We need the part that holds a stack of ten glass platters on a disk drive's hub at 7,200 rpm. It must press evenly with about 750 N, so that friction carries the torque.

Datum: top face of the uppermost platter, z up, on the spindle axis.
- Spacers between the platters are 25 to 31 mm in diameter; press over their middle.
- The hub has a spigot of 8.97 mm that ends at z -0.1. Round it is a flat face at z -1.25, out to diameter 23. A rim from there to 24.97 stands up to z +0.1.
- Six M2 threads lie in the flat face at radius 7. Screw heads are 3.8 wide and 0.6 high.
- The drive's cover is at z +1.46.
- A sprung ring of 0.8 mm wire, on a mean diameter of 19, must snap in for balancing.

The room is sealed and must stay free of particles. Yearly need: 2,000,000.

The clamp has to be a spring: a rigid plate would turn small height errors in the stack into large changes of force. I choose aluminium 7075-T6 for its high strength at low mass. Bore, dish and ring groove are turned in one chucking, so that they share an axis; the bead is turned from the other side, and the screw holes are drilled.

- **Draw:** the foot is at z -1.1, so the screws pull it down 0.15 before it seats. At 750 N each carries at least 125 N.
- **Bead:** a round bead of radius 3 touches at diameter 28, the middle of the spacers.
- **Web:** 0.8 thick outside the dish, with its underside at z 0.35. That clears the hub's rim by 0.2 or more before tightening. A 1 mm cove eases the corner where it bends.
- **Dish:** 19.5 wide at its mouth, its floor level with the spigot's end. It sinks the screw heads, and a groove 19.8 wide and 0.85 high holds the ring. The ring has to snap in once the screws are tight, and their heads reach radius 8.9: a mouth of 19 would leave the 0.8 wire only 0.6, or about 0.7 on the slant. At 19.5 the wire has 0.85 to pass, and the lip still catches it by 0.15 all round.

The top is at z 1.15, 0.31 under the cover. The force is still to be measured.

The part in CadQuery (millimetres):

```python
"""Clamp. A spring, drawn free: its screws pull it down onto the hub, and its round bead then presses the middle of the spacers with 750 N.
Z 0 is the drive's mounting face; the brief's datum, the top of the uppermost platter, is at STACK_TOP, z 23.24."""

from math import sqrt
import cadquery as cq

CLEAR_D = 2.2
PLATTERS = 10
PLATTER_BORE = 25
PLATTER_T = 0.5
SPACER_D = 31
SPACER_T = 1.56
Z_STACK = 4.2
STEP = PLATTER_T + SPACER_T
STACK_TOP = Z_STACK + PLATTERS * STEP - SPACER_T
CLAMP_BORE = 9
CLAMP_BOSS = 21.6
CLAMP_DISH = 19.5  # the mouth, which passes the ring's wire beside the screw heads
CLAMP_R = 7
CLAMP_SCREWS = 6
CLAMP_FOOT, CLAMP_FLOOR, CLAMP_ARCH, CLAMP_TOP = [STACK_TOP + z for z in (-1.1, -0.1, 0.35, 1.15)]
BEAD_AT = (PLATTER_BORE + SPACER_D) / 4
BEAD_R = 3
COVE_R = 1
RING_WIRE = 0.8
RING_D = 19  # mean diameter of the ring in its groove

bore, boss, dish, rim = CLAMP_BORE / 2, CLAMP_BOSS / 2, CLAMP_DISH / 2, SPACER_D / 2
half, groove = sqrt(BEAD_R**2 - (BEAD_R - CLAMP_ARCH + STACK_TOP) ** 2), RING_WIRE + 0.05

part = (
    cq.Workplane("XZ")
    .moveTo(boss, CLAMP_FOOT)
    .lineTo(boss, CLAMP_ARCH - COVE_R)
    .tangentArcPoint((boss + COVE_R, CLAMP_ARCH), relative=False)
    .lineTo(BEAD_AT - half, CLAMP_ARCH)
    .threePointArc((BEAD_AT, STACK_TOP), (BEAD_AT + half, CLAMP_ARCH))
    .lineTo(rim, CLAMP_ARCH)
    .lineTo(rim, CLAMP_TOP)
    .lineTo(dish, CLAMP_TOP)
    .lineTo(dish, CLAMP_FLOOR + groove)
    .lineTo((RING_D + RING_WIRE) / 2, CLAMP_FLOOR + groove)
    .lineTo((RING_D + RING_WIRE) / 2, CLAMP_FLOOR)
    .lineTo(bore, CLAMP_FLOOR)
    .lineTo(bore, CLAMP_FOOT)
    .close()
    .revolve(360, (0, 0, 0), (0, 1, 0))
)

screw_holes = (
    cq.Workplane("XY", origin=(0, 0, CLAMP_FOOT))
    .polarArray(CLAMP_R, 0, 360, CLAMP_SCREWS)
    .circle(CLEAR_D / 2)
    .extrude(CLAMP_TOP - CLAMP_FOOT)
)

result = part.cut(screw_holes)
```
